- Stands under each of a toy quadcopter's four motor pods, softens landings and keeps the craft from sliding on a table.
- Pod floor: 0.8 mm thick, with a 3.0 mm hole on the axis that opens to 3.4 mm at the underside. The flat underside is 6.6 mm across.
- Datum: underside of the pod floor. Above it there is free room 5.4 mm across, up to 5.0 mm, where the motor's leads hang; the motor sits at 8.4 mm.
- The underside should stand 1 to 2 mm off the table.
- Load: 12.5 N per foot when a hand leans on the craft, 30 N when a propeller is pushed on above it.
- Fitted by hand from below, and replaceable.
- Indoor use; 800,000 a year.

Grip and softness call for rubber, and a rubber foot can hold itself in the hole without glue. I choose silicone, pressed in a mould that parts at the head's shoulder; the barb is soft enough to strip out.

The head is 5.0 mm across and 1.3 high, inside the pod's 6.6 flat. Round the hole, 10.6 mm² of it bear on the floor: 30 / 10.6 = 2.8 MPa for a moment, and 1.2 MPa under a leaning hand. Its lower edge is rounded 0.3.

A 3.0 mm stem fills the hole over the floor's 0.8 mm. Above it the barb is 4.4 across, so it overlaps the floor by 0.7 all round. It tapers to 2.4 at the tip, which starts it into the hole. It ends 2.8 mm above the floor's underside, 2.2 mm below the motor's leads.

The part in CadQuery (millimetres):

```python
"""Foot. Z = 0 is its underside, on the table; the brief's datum, the underside of the pod floor, is at Z = 1.3."""

import cadquery as cq

LEAD_IN = 0.3
POD_SOLE_Z = 1.3
POD_WALL = 0.8
FOOT_D, FOOT_STEM_D, FOOT_BARB_D, FOOT_BARB_RIM, FOOT_BARB_H = 5.0, 3.0, 4.4, 0.6, 2.0

neck = POD_SOLE_Z + POD_WALL
foot = (
    cq.Workplane("XZ")
    .polyline([
        (0, 0),
        (FOOT_D / 2, 0),
        (FOOT_D / 2, POD_SOLE_Z),
        (FOOT_STEM_D / 2, POD_SOLE_Z),
        (FOOT_STEM_D / 2, neck),
        (FOOT_BARB_D / 2, neck),
        (FOOT_BARB_D / 2, neck + FOOT_BARB_RIM),
        (FOOT_STEM_D / 2 - LEAD_IN, neck + FOOT_BARB_H),
        (0, neck + FOOT_BARB_H),
    ])
    .close()
    .revolve(360, (0, 0, 0), (0, 1, 0))
    .faces("<Z")
    .edges()
    .fillet(0.3)
)

result = foot
```
